- Holds a motor and gearbox above a track frame, and lets their drive chain be tensioned.
- Datum: the gearbox's axis and its mounting face.
- Gearbox: spigot 95 mm across and 3.5 mm high; four M10 threads on a 145 mm circle, the first at 51° from horizontal.
- The chain runs down and back at 71.3° from horizontal, in a plane 30 mm in front of the mounting face. It is 838 mm long and may stretch by nearly 1%.
- Below: a tube 25 mm wide, its top 82 mm under the axis. The top is flat over 17 mm, from 3 mm behind the mounting face to 14 mm in front. The floor sheet beside it has an opening 172 mm long.
- Two gussets, 80 mm high, stand behind at 76 mm either side of the axis.
- Above: a sheet roof 82 mm over the axis.
- Load: 3.2 kN of chain pull when the brake holds.
- Spray and mud dust; 600 a year.

A flat 6 mm plate of S235, laser-cut and welded on edge to the tube, is enough. The chain pulls 27 mm in front of the plate's middle, so its root sees 3,200 x 27 = 86 N m. Over a 160 x 6 mm section that is about 90 MPa before the gussets help.

All five openings are slots, 8 mm long between centres and inclined at the chain's 71.3°. From the middle, the gearbox can move 4 mm away from the sprocket, which takes up 8 mm of chain, nearly 1% of its length.

The large slot is 95.4 mm wide, so the spigot slides along it with 0.2 mm on each side and keeps the gearbox in line while the screws are loose. The screw slots are 11 mm wide.

The plate ends 71 mm above the axis, clear of the roof, with its top corners rounded to 15 mm.

The model, in CadQuery:

```python
"""Motor mount. About the motor's axis; y = 0 is the middle of the plate's thickness, 3 mm in front of the gearbox's mounting face. The slots lie along the chain, which is tensioned by them."""

import math
import cadquery as cq

RAIL_H = 50
RAIL_BOTTOM = 330
RAIL_TOP = RAIL_BOTTOM + RAIL_H
SPROCKET_Z = 202
CHAIN_C = 274.55
MOTOR_Z = 462
CHAIN_LEAN = math.degrees(math.asin((MOTOR_Z - SPROCKET_Z) / CHAIN_C))
MOUNT_T = 6
MOUNT_W = 160
MOUNT_TOP = 533
MOUNT_SLIDE = 8
DRIVE_TURN = 6  # the drive is turned so far, so that a key passes the chain to all four of its bolts
SPIGOT_D = 95
DRIVE_PCD = 145
CLEAR = {4: 4.5, 6: 6.6, 8: 9, 10: 11}

outline = (
    cq.Workplane("XZ")
    .moveTo(0, (RAIL_TOP + MOUNT_TOP) / 2 - MOTOR_Z)
    .rect(MOUNT_W, MOUNT_TOP - RAIL_TOP)
    .extrude(MOUNT_T / 2, both=True)
    .edges("|Y and >Z")
    .fillet(15)
)
slots = (
    cq.Workplane("XZ")
    .slot2D(MOUNT_SLIDE + SPIGOT_D + 0.4, SPIGOT_D + 0.4, CHAIN_LEAN)
    .polarArray(DRIVE_PCD / 2, 45 + DRIVE_TURN, 360, 4, rotate=False)
    .slot2D(MOUNT_SLIDE + CLEAR[10], CLEAR[10], CHAIN_LEAN)
    .extrude(MOUNT_T, both=True)
)
mount = outline.cut(slots)

result = mount
```
